Needed: 100,000 pinions a year for the knurled 1.5 mm shaft of a small brushed motor, which stalls at up to 14 mN m and runs at up to about 15,000 rpm in a servo. From the motor's face, its boss ends at 1.6 mm, the shaft at 3.2 mm and a fixed roof lies at 3.5 mm, all inside a bore that narrows to 4.5 mm. The pinion drives a 52-tooth brass wheel (module 0.3, 20 degrees, shift -0.35), 0.7 mm wide from 1.85 mm up, at 9.3 mm centres with a 5.2:1 reduction.

A 5.2:1 reduction to 52 teeth means ten teeth here. So few would be undercut badly at standard proportions, so they are shifted by +0.35, which the wheel's -0.35 allows at unchanged centres. The tips come to 3.81 mm, 0.35 mm clear of the bore around them.

The root circle is 2.46 mm and the hole 1.45 mm, which leaves 0.5 mm of wall. The hole is 0.05 mm under the shaft size, so the knurl bites into the brass and holds 14 mN m without a key.

The wheel needs only 0.7 mm of tooth. The pinion is 1.5 mm long to give the press more grip, and it ends flush with the shaft, 0.1 mm above the motor's boss.

The tooth force is 14 / 1.5 = 9 N, so brass C360 is enough. The pinion is turned, drilled and hobbed, with 0.1 mm chamfers at both ends.

The model, in CadQuery:

```python
"""Motor pinion. Its lower end is z = 0, which lies 1.7 mm above the motor's face."""

import math
import cadquery as cq


class Gear:
    def __init__(self, teeth, module, shift, backlash):
        self.teeth = teeth
        self.module = module
        self.shift = shift
        self.backlash = backlash  # what its teeth are thinned by

    @property
    def tip_d(self):
        return self.module * (self.teeth + 2 + 2 * self.shift)

    @property
    def root_d(self):
        return self.module * (self.teeth - 2.5 + 2 * self.shift)


PRESSURE_ANGLE = 20
MOTOR_PINION = Gear(10, 0.3, 0.35, 0.03)
TOOTH_BREAK = 0.1
MOTOR_PINION_W, MOTOR_PINION_BORE = 1.5, 1.45
ROOM = 0.2


def polar(radius, angle):
    return radius * math.cos(math.radians(angle)), radius * math.sin(math.radians(angle))


def tooth_plan(gear, tip_d):
    """Involute teeth, each flank an arc, one tooth on +x."""
    alpha, pitch_d, step = math.radians(PRESSURE_ANGLE), gear.module * gear.teeth, 360 / gear.teeth
    root, tip, base = gear.root_d / 2, tip_d / 2, pitch_d * math.cos(alpha) / 2
    thickness = gear.module * (math.pi / 2 + 2 * gear.shift * math.tan(alpha)) - gear.backlash
    foot = max(root, base)

    def flank(radius, side, turn):
        roll = math.acos(min(base / radius, 1))
        half = math.degrees(thickness / pitch_d + math.tan(alpha) - alpha - math.tan(roll) + roll)
        return polar(radius, turn + side * half)

    plan = cq.Workplane("XY").moveTo(*flank(root, -1, 0))
    for k in range(gear.teeth):
        turn = k * step
        if foot > root:
            plan = plan.lineTo(*flank(foot, -1, turn))
        plan = (
            plan.threePointArc(flank((foot + tip) / 2, -1, turn), flank(tip, -1, turn))
            .threePointArc(polar(tip, turn), flank(tip, 1, turn))
            .threePointArc(flank((foot + tip) / 2, 1, turn), flank(foot, 1, turn))
        )
        if foot > root:
            plan = plan.lineTo(*flank(root, 1, turn))
        plan = plan.threePointArc(polar(root, turn + step / 2), flank(root, -1, turn + step))
    return plan.close()


def rim(d, z0, z1, chamfer=TOOTH_BREAK):
    """The corners of a turned diameter, with a chamfer at each end."""
    return [(d - 2 * chamfer, z0), (d, z0 + chamfer), (d, z1 - chamfer), (d - 2 * chamfer, z1)]


MOTOR_PINION_BLANK = rim(MOTOR_PINION.tip_d, 0, MOTOR_PINION_W)

section = [*MOTOR_PINION_BLANK, (MOTOR_PINION_BORE, MOTOR_PINION_W), (MOTOR_PINION_BORE, 0)]
blank = (
    cq.Workplane("XZ")
    .polyline([(d / 2, z) for d, z in section])
    .close()
    .revolve(360, (0, 0, 0), (0, 1, 0))
)
teeth = tooth_plan(MOTOR_PINION, MOTOR_PINION.tip_d + ROOM / 10).extrude(MOTOR_PINION_W)

result = blank.intersect(teeth)
```
